- Outer cover of a 1.1 kg window cleaning robot; also its handle and the fan's exhaust on both long sides. Fingers mustn't reach inside.
- Datum: glass at Z 0, body centre at X 0, Y 0.
- Base: seam at Z 32.5, 126 wide, round ends centred at X ±64. Its lip stands 1.8 high, 61.8 from the middle line. Towers for 2.6 screws end at Z 34.5 at (±23.3, ±56.8), and at Z 45 at (±119, 0), (95, -44), (-95, 44).
- Top panel: arched 340 along and 140 across, crown at Z 85, half-width 44.35, ends centred at X ±77, 2 thick but only 1 in its outer 2 mm. Its 5.2 bosses end at Z 64 at (±70, ±37.5). Its edge is notched round the shell's lug for the safety line, 0.15 clear.
- Fan housing inside: to Y ±39, below Z 54.
- Safety line, 3 mm, near (-117, -12): 400 N toward -X.
- Lead clamp pushes outward at (-107.5, ±27), Z 57: 60 N.
- 50,000 a year, used damp.

The shell has to be gripped, let air out and hold a falling robot. At 50,000 a year one ABS moulding can do all three, with a slide on each long side.

Each slide forms a finger hollow 130 long and about 13 deep, with a lip above it to lift by. The inside follows the hollow, so the wall stays near 2.2, except at the lip's root, which is about 5 thick at mid-length and may sink. Sixteen rows of three slots cross it. The middle ten rows are open and the rest are blind, 0.8 deep. At 1.2 wide they keep fingers out.

The lower band leans in 3.5 degrees, which frees it from the mould. A stepped ledge carries the panel flush, and cups take the panel's bosses.

For the line, a solid lug in the rim has two 3.6 holes with flared mouths, so that the line passes round the bridge between them. Pulled toward -X, each strand turns over the outer edge of its mouth, and its 200 N will dent the ABS there. To tear out, it must shear the wall beyond its hole, about 25 mm² on either side: 200 / 50 is 4 MPa, which ABS bears easily. Two posts meet the lead clamp's arms.

The model, in build123d:

```python
"""Shell."""

import functools
import math
from build123d import *

HALF_W, END_X = 63, 64  # the body's plan: half its width, and the centres of its round ends
SEAM_Z = 32.5
CROWN_Z = 85
WALL, SKIN, RIB = 2.2, 2, 1.3  # side walls; the top panel; ribs
DRAFT = 0.7
BAND_LEAN = 3.5
LIP_T, LIP_H = 1, 2
CREASE_Z, CREASE_RISE, CREASE_RUN = 41, 14.5, 135
CROWN_R, CROSS_R = 340, 140  # the arch along and across
EDGE_X = 77
EDGE_W = 45.5
RIM_W = 1
FLANGE_DEPTH, OPENING_R, OPENING_W, LAP_W, LAP_T = 4, 38.9, 35, 2, 1  # the shell's ledge under the panel, and the panel's thin edge
GRIP_ROWS = [(0, 13), (22, 11), (44, 5.2), (66, -0.2)]  # x, depth of the finger hollow
GRIP_FORM = [(0.01, 0), (0.1, 0.17), (0.16, 0.51), (0.24, 0.83), (0.36, 1), (0.5, 1), (0.65, 0.89), (0.79, 0.72), (0.9, 0.45), (0.965, 0)]  # share of the facet's height, share of the depth
VENT_L, VENT_W, VENT_SLANT = 5.4, 1.2, 48
VENT_PITCH, VENT_STEP, VENT_Z, VENT_ARC = 5.25, 5.85, 68.7, 260
VENT_ROWS, VENT_OPEN, VENT_BLIND = 16, 10, 0.8
PILOT_D = 2.1
CLEAR_D = 2.9
BOSS_D = 5.6
CUP_D = 8.8
CUP_T = 1.6
WAIST_WELLS, WAIST_TOWER_Z = [(23.3, 56.8), (23.3, -56.8)], SEAM_Z + LIP_H
END_WELLS, END_TOWER_Z = [(119, 0), (95, -44)], 45
PANEL_BOSSES, PANEL_BOSS_Z = [(70, 37.5), (70, -37.5)], 64
CLAMP_X = -109.3
CLAMP_Z = 57
CLAMP_Y = 9
CLAMP_END = (-107.5, 27)
CLAMP_ARM_W = 6
ROPE_HOLES, ROPE_BORE, ROPE_EYE_W, ROPE_EYE_Z = [(-117.8, -8.8), (-115.8, -16.4)], 3.6, 8, 55
CLAMP_SCREWS, CLAMP_ENDS = ([(x, y), (x, -y)] for x, y in ((CLAMP_X, CLAMP_Y), CLAMP_END))
FOOT = (Align.CENTER, Align.CENTER, Align.MIN)
CUT, CLIP = Mode.SUBTRACT, Mode.INTERSECT


def tan(degrees):
    return math.tan(math.radians(degrees))


def polar(r, degrees, about=(0, 0)):
    return about[0] + r * math.cos(math.radians(degrees)), about[1] + r * math.sin(math.radians(degrees))


def both_ends(places):
    return [*places, *[(-x, -y) for x, y in places]]


def twice(*shapes):
    """The shapes, and the same turned half round about the fan."""
    return [*shapes, *[s.rotate(Axis.Z, 180) for s in shapes]]


def both_sides(*shapes):
    return [*shapes, *[s.mirror(Plane.XZ) for s in shapes]]


def smooth(points, tangents=None):
    """A spline that takes one step from point to point, so that the sections of a loft match."""
    return Edge.make_spline(points, tangents, parameters=list(range(len(points))), scale=False)


def drafted(sketch, root, end, lean=DRAFT):
    """The sketch raised from height root to end, narrowing by the draft."""
    prisms = [Solid.extrude(face.moved(Pos(0, 0, root)), (0, 0, end - root)) for face in sketch.faces()]
    return [p.draft([f for f in p.faces() if abs(f.normal_at().Z) < 0.5], Plane((0, 0, root), z_dir=(0, 0, end - root)), lean) for p in prisms]


def posts(places, d, root, end, mode=Mode.ADD):
    """Drafted round posts, or cored holes, that are d across at their end."""
    radii = d / 2 + abs(end - root) * tan(DRAFT), d / 2
    with Locations(*[(x, y, min(root, end)) for x, y in places]):
        Cone(*(radii if end > root else radii[::-1]), abs(end - root), align=FOOT, mode=mode)


def rounds(places, d, z0, z1, mode=Mode.ADD):
    """Straight pins or holes."""
    with Locations(*[(x, y, z0) for x, y in places]):
        Cylinder(d / 2, z1 - z0, align=FOOT, mode=mode)


def strips(lines, width):
    """A sketch of round-ended strips, each between two points."""
    with BuildSketch() as plan:
        for (x0, y0), (x1, y1) in lines:
            with Locations(((x0 + x1) / 2, (y0 + y1) / 2)):
                SlotCenterToCenter(math.hypot(x1 - x0, y1 - y0), width, rotation=math.degrees(math.atan2(y1 - y0, x1 - x0)))
    return plan.sketch


def crown_z(x, y=0, depth=0):
    """Height of the arched top, or of a surface so deep under it."""
    reach = CROWN_R - CROSS_R + math.sqrt((CROSS_R - depth) ** 2 - y * y)
    return CROWN_Z - CROWN_R + math.sqrt(reach ** 2 - x * x)


@functools.cache
def crown(depth):
    """All that lies under the arched top, lowered by depth."""
    pivot, half, foot = CROWN_Z - CROWN_R, HALF_W + 10 + depth, 20 + depth
    edge, rise = crown_z(0, half, depth) - pivot, math.sqrt((CROSS_R - depth) ** 2 - half ** 2)
    with BuildPart() as arch:
        with BuildSketch(Plane((0, 0, pivot), x_dir=(0, 1, 0), z_dir=(1, 0, tan(30 + depth / 4)))):
            with BuildLine():
                Bezier((-half, edge), (0, edge + half ** 2 / rise), (half, edge), weights=[1, rise / (CROSS_R - depth), 1])  # an arc of a circle
                Polyline((half, edge), (half, -pivot - foot), (-half, -pivot - foot), (-half, edge))
            make_face()
        revolve(axis=Axis((0, 0, pivot), (0, 1, 0)), revolution_arc=60 + depth / 2)
    return arch.part


def facet_line(spine, way):
    """The facet's section at a point of the spine, looking out along way: (reach, height) of its crease and of its top edge."""
    low = CREASE_Z + CREASE_RISE * math.sin(math.pi / 2 * polar(HALF_W, way, (spine, 0))[0] / CREASE_RUN) ** 2
    along, across = (abs(v) for v in polar(1, way))
    shift = EDGE_X - END_X
    reach = EDGE_W / across if along * EDGE_W <= shift * across else shift * along + math.sqrt(EDGE_W ** 2 - (shift * across) ** 2)
    return (HALF_W - (low - SEAM_Z) * tan(BAND_LEAN), low), (reach, crown_z(*polar(reach, way, (spine, 0))))


def facet_reach(spine, way, z, wall=0):
    (r0, z0), (r1, z1) = facet_line(spine, way)
    lean = (r0 - r1) / (z1 - z0)
    return r0 - (z - z0) * lean - wall * math.hypot(1, lean)


@functools.cache
def hull(wall, top):
    """The shell's smooth body: band and facet set in by wall, under the arch lowered by top."""
    quarter = [(END_X * k / 5, 90) for k in range(5)] + [(END_X, 90 - 15 * k) for k in range(6)]
    stations = [*quarter, (END_X, 0), *[(x, -way) for x, way in quarter[::-1]]]
    below = 1 if wall else 0
    with BuildPart() as body:
        for z in (SEAM_Z - 3, CROWN_Z + 1):
            with BuildSketch(Plane.XY.offset(z)):
                with BuildLine():
                    add(twice(smooth([polar(facet_reach(x, way, z, wall), way, (x, 0)) for x, way in stations], [(END_X / 5, 0), (-END_X / 5, 0)])))
                make_face()
        loft(ruled=True)
        with BuildSketch(Plane.XY.offset(SEAM_Z - below)):
            SlotCenterToCenter(2 * END_X, 2 * (HALF_W - wall + below * tan(BAND_LEAN)))
        extrude(amount=CROWN_Z, taper=BAND_LEAN, mode=CLIP)
        add(crown(top), mode=CLIP)
    return body.part


def grip_line(x, depth, wall):
    """The finger hollow's profile across the body at x, or the surface so far behind it."""
    (_, low), (_, high) = facet_line(x, 90)
    line = [(facet_reach(x, 90, z := low + t * (high - low)) + 0.3 - share * (depth + 0.3), z) for t, share in GRIP_FORM]
    moved = []
    for k, (y, z) in enumerate(line):
        (y0, z0), (y1, z1) = line[max(k - 1, 0)], line[min(k + 1, len(line) - 1)]
        run = math.hypot(y1 - y0, z1 - z0)
        moved.append((y - wall * (z1 - z0) / run, z + wall * (y1 - y0) / run))
    if wall > 1:  # inside, the wall runs on up behind the lip, with draft, and grows thicker there
        for k in (-3, -2, -1):
            y, z = moved[k - 1]
            moved[k] = min(moved[k][0], y - 0.5, facet_reach(x, 90, z + 5, wall) + 0.5), z + 5
        moved[0] = moved[0][0] + 1, moved[0][1] - 0.8
    return moved


@functools.cache
def grip(wall):
    """The finger hollow of the +Y side, grown by wall."""
    with BuildPart() as hollow:
        for x, depth in [(-x, d) for x, d in GRIP_ROWS[:0:-1]] + GRIP_ROWS:
            line = grip_line(abs(x), depth, wall)
            with BuildSketch(Plane.YZ.offset(x)):
                with BuildLine():
                    add(smooth(line))
                    Polyline(line[-1], (HALF_W + 8, line[-1][1]), (HALF_W + 8, line[0][1]), line[0])
                make_face()
        loft()
    return hollow.part


def vents(through, under):
    """The slanted slots of the +Y side, open or blind, as bars across the wall, so much under size."""
    rows = [r for r in range(-VENT_ROWS // 2, VENT_ROWS // 2) if (abs(r + 0.5) < VENT_OPEN / 2) == through]
    with BuildPart() as bars:
        with BuildSketch(Plane.XZ.offset(-HALF_W + 8)):
            for slant in (1, -1):
                with Locations(*[(x := (r + 0.5) * VENT_PITCH, VENT_Z - c * VENT_STEP - x * x / (2 * VENT_ARC)) for r in rows for c in range(3) if (r + c) % 2 == (slant > 0)]):
                    SlotOverall(VENT_L - under, VENT_W - under, rotation=slant * VENT_SLANT)
        extrude(amount=HALF_W - 8 - OPENING_W - 0.5)
    return bars.part


def wall_ties(places):
    """Lines from these places out into the side wall."""
    spines = [(max(-END_X, min(END_X, x)), 0) for x, y in places]
    return [((x, y), polar(HALF_W - 1.9, math.degrees(math.atan2(y, x - s[0])), s)) for (x, y), s in zip(places, spines)]


def rope_eye(grow):
    """The plan of the lug in the shell's rim; the safety line goes down through one of its holes and up through the other."""
    ties = wall_ties(ROPE_HOLES)
    with BuildSketch() as plan:
        Polygon(*ties[0], *ties[1][::-1], align=None)
        offset(amount=ROPE_EYE_W / 2 + grow)
    return plan.sketch


def rebate(gap):
    """The room over the stepped seat that the top panel lies in, less the gap round it."""
    steps = []
    for inset, depth in ((0, LAP_T), (LAP_W, SKIN)):
        with BuildPart() as step:
            with BuildSketch(Plane.XY.offset(END_TOWER_Z)):
                SlotCenterToCenter(2 * EDGE_X, 2 * (EDGE_W - RIM_W - inset - gap))
                add(rope_eye(gap), mode=CUT)
            extrude(amount=CROWN_Z)
            add(crown(depth), mode=CUT)
        steps.append(step.part)
    return steps[0] + steps[1]


vents_under = 0

waist, ends, cups = both_ends(WAIST_WELLS), both_ends(END_WELLS), both_ends(PANEL_BOSSES)
with BuildPart() as room:
    add(hull(WALL, FLANGE_DEPTH))
    add(both_sides(grip(WALL)), mode=CUT)
    for places, z in ((waist, WAIST_TOWER_Z), (ends, END_TOWER_Z)):
        posts(places, BOSS_D, z + 20, z, CUT)
        add(drafted(strips(wall_ties(places), RIB + 0.3), z + 19, z + 1), mode=CUT)
    posts(cups, CUP_D, CROWN_Z, PANEL_BOSS_Z - CUP_T, CUT)
    add(drafted(rope_eye(0), ROPE_EYE_Z + 12, ROPE_EYE_Z), mode=CUT)
    posts(CLAMP_ENDS, CLAMP_ARM_W - SKIN - 0.4, CLAMP_Z + 10, CLAMP_Z, CUT)  # the cord clamp bears under these pads
with BuildPart() as shell:
    add(hull(0, 0))
    add(both_sides(grip(0)), mode=CUT)
    add(room.part, mode=CUT)
    add(rebate(0), mode=CUT)
    with BuildSketch(Plane.XY.offset(END_TOWER_Z + 10)):
        SlotCenterToCenter(2 * EDGE_X, 2 * OPENING_R)
        Rectangle(4 * EDGE_X, 2 * OPENING_W, mode=CLIP)
        with Locations(*cups):
            Circle(CUP_D / 2 + 0.7, mode=CUT)
        add(rope_eye(0.7), mode=CUT)
    extrude(amount=CROWN_Z, mode=CUT)
    rounds(ROPE_HOLES, ROPE_BORE, ROPE_EYE_Z, CROWN_Z, CUT)
    with Locations(*[(x, y, crown_z(x, y, SKIN + 0.4)) for x, y in ROPE_HOLES]):  # flared mouths spare the line
        Cone(ROPE_BORE / 2 - 0.05, ROPE_BORE / 2 + 1.3, 4.5, align=FOOT, mode=CUT)
    with Locations(*[(x, y, ROPE_EYE_Z) for x, y in ROPE_HOLES]):
        Cone(ROPE_BORE / 2 + 1, ROPE_BORE / 2 - 0.05, SKIN, align=FOOT, mode=CUT)
    with BuildSketch(Plane.XY.offset(SEAM_Z)):  # takes the base's lip
        SlotCenterToCenter(2 * END_X, 2 * (HALF_W - WALL + LIP_T + 0.1))
    extrude(amount=LIP_H, mode=CUT)
    posts(waist, PILOT_D - 0.1, WAIST_TOWER_Z, WAIST_TOWER_Z + 8, CUT)
    posts(ends, PILOT_D - 0.2, END_TOWER_Z, END_TOWER_Z + 11.5, CUT)
    posts(cups, BOSS_D + 0.2, CROWN_Z, PANEL_BOSS_Z, CUT)
    rounds(cups, CLEAR_D, PANEL_BOSS_Z - CUP_T, PANEL_BOSS_Z, CUT)
    add(both_sides(*vents(True, vents_under).solids(), *vents(False, vents_under).intersect(grip(VENT_BLIND)).solids()), mode=CUT)

result = shell.part
```
